This upright shaft takes 70 N m at 3,400 rpm from a belt pulley and drives a helicopter's 80-tooth main gear, module 2, whose axis is 100 mm away; 40 are needed a year. Measured down from the shoulder under its upper bearing (20 mm bore, 12 mm wide, above the shoulder), the gear's face runs from 4 to 29 mm, a lower bearing of 25 mm bore from 44 to 59, a 25 mm seal sleeve to 79, and two freewheels of 25 mm bore to 109, driven by a key 8 mm wide and 28 long and held by an M8 screw and washer from below. The belt pulls sideways with about 1.15 kN, 44 mm below the middle of the lower bearing, and the teeth run in oil.

A centre distance of 100 mm at module 2 leaves 20 teeth for the pinion. The tooth force is 70 N m / 0.02 m = 3.5 kN, and over a 25 mm face the contact stress is about 1,000 MPa. Through-hardened steel would pit, so I use 16MnCr5, hobbed, case-hardened and ground.

Teeth and shaft are one piece, because a separate pinion on a 25 mm seat would have little metal left under its keyway. The teeth run 2 mm past the gear at each end, so small errors in height cost no contact.

Below the lower bearing the belt bends the shaft with 1.15 kN × 44 mm = 51 N m, only 33 MPa at 25 mm. Bearing, sleeve and freewheels share that one ground diameter. The shaft ends 0.5 mm inside the last freewheel, so the washer clamps the stack and not the shaft's end.

The model, in CadQuery:

```python
"""Pinion shaft, upright as it runs; z = 0 lies 5 mm above the shoulder under the upper bearing."""

import math
import cadquery as cq

PITCH = {3: 0.5, 4: 0.7, 5: 0.8, 6: 1, 8: 1.25, 10: 1.5, 12: 1.75, 16: 2}
LEAD_IN = 0.5
RING_PRESS = 0.012  # at a ball bearing: k5 on the shaft, N7 in the housing


def sin(a):
    return math.sin(math.radians(a))


def cos(a):
    return math.cos(math.radians(a))


def polar(r, a):
    return r * cos(a), r * sin(a)


def tapped(size, depth, z):
    """A blind thread going up from z, with two pitches of tap drill beyond it."""
    end = cq.Workplane("XY", origin=(0, 0, z))
    drill = end.circle(round(size - PITCH[size], 1) / 2).extrude(depth + 2 * PITCH[size])
    return drill.union(end.circle(size / 2).extrude(depth))


def shaft_keyway(key, r, z):
    width, height, length, in_shaft, square = key
    return (
        cq.Workplane("YZ", origin=(r - in_shaft, 0, z))
        .slot2D(length + width * square, width, 90)
        .extrude(height)
    )


MODULE, PINION_TEETH, BACKLASH = 2, 20, 0.08
PINION_Z = (-36, -7)
CASE_FLOOR = -49
PINION_BEARINGS_Z = (-64, -5)
FREEWHEEL = (25, 52, 15)
SEAL_SLEEVE = (25, 30, 20)
FREEWHEEL_Z = PINION_BEARINGS_Z[0] - SEAL_SLEEVE[2] - 2 * FREEWHEEL[2]
STUB_KEY = (8, 5, 28, 3.1, True)  # width, height, length, in_shaft, square: DIN 6885 A, or B with square ends
JOURNAL_R = (25 + RING_PRESS) / 2
PINION_TIP_R = MODULE * (PINION_TEETH / 2 + 1)
ROOT_RADIUS = 0.5
STUB_R = (20 + RING_PRESS) / 2
FREEWHEEL_MIDDLE = FREEWHEEL_Z + FREEWHEEL[2]
BOTTOM = FREEWHEEL_Z + 0.5
SHOULDER = PINION_BEARINGS_Z[1]
TOP = SHOULDER + 11.5
RIM_R = PINION_TIP_R - 2.4 * MODULE  # below the roots of the teeth


def tooth_outline(teeth, z):
    """Involute teeth of 20 degrees, 2.25 modules deep, with a gap on the x axis."""
    pitch = MODULE * teeth / 2
    base, root, tip = pitch * cos(20), pitch - 1.25 * MODULE, pitch + MODULE
    involute = lambda r: math.degrees(math.sqrt(max((r / base) ** 2 - 1, 0)) - math.acos(min(base / r, 1)))
    half = lambda r: 90 / teeth + math.degrees(BACKLASH / 2 / pitch) - involute(pitch) + involute(r)
    start = max(base, pitch - 0.95 * MODULE)
    flank = [(root + 0.1 * MODULE, 0.68 * half(start)), *((r, half(r)) for r in (start + (tip - start) * (k / 5) ** 1.5 for k in range(6)))]
    gap = [*((r, -a) for r, a in flank[::-1]), (root, 0), *flank]
    outline = cq.Workplane("XY", origin=(0, 0, z)).moveTo(*polar(*gap[0]))
    for turn in (360 * k / teeth for k in range(teeth)):
        outline = outline.spline([polar(r, turn + a) for r, a in gap[1:]], includeCurrent=True)
        outline = outline.threePointArc(polar(tip, turn + 180 / teeth), polar(tip, turn + 360 / teeth - half(tip)))
    return outline.close()


blank = (
    cq.Workplane("XZ")
    .moveTo(0, BOTTOM)
    .lineTo(JOURNAL_R - LEAD_IN, BOTTOM)
    .lineTo(JOURNAL_R, BOTTOM + LEAD_IN)
    .lineTo(JOURNAL_R, CASE_FLOOR - ROOT_RADIUS)
    .tangentArcPoint((JOURNAL_R + ROOT_RADIUS, CASE_FLOOR), relative=False)
    .lineTo(15.5, CASE_FLOOR)
    .lineTo(15.5, PINION_Z[0] - 1)
    .tangentArcPoint((15.5 + 1, PINION_Z[0]), relative=False)
    .lineTo(RIM_R, PINION_Z[0])
    .lineTo(RIM_R, PINION_Z[1])
    .lineTo(13 + 1, PINION_Z[1])
    .tangentArcPoint((13, PINION_Z[1] + 1), relative=False)
    .lineTo(13, SHOULDER)
    .lineTo(STUB_R + ROOT_RADIUS, SHOULDER)
    .tangentArcPoint((STUB_R, SHOULDER + ROOT_RADIUS), relative=False)
    .lineTo(STUB_R, TOP - LEAD_IN)
    .lineTo(STUB_R - LEAD_IN, TOP)
    .lineTo(0, TOP)
    .close()
    .revolve(360, (0, 0, 0), (0, 1, 0))
)

result = (
    blank
    .union(tooth_outline(PINION_TEETH, PINION_Z[0]).extrude(PINION_Z[1] - PINION_Z[0]))
    .cut(shaft_keyway(STUB_KEY, FREEWHEEL[0] / 2, FREEWHEEL_MIDDLE))
    .cut(tapped(8, 20, BOTTOM))
)
```
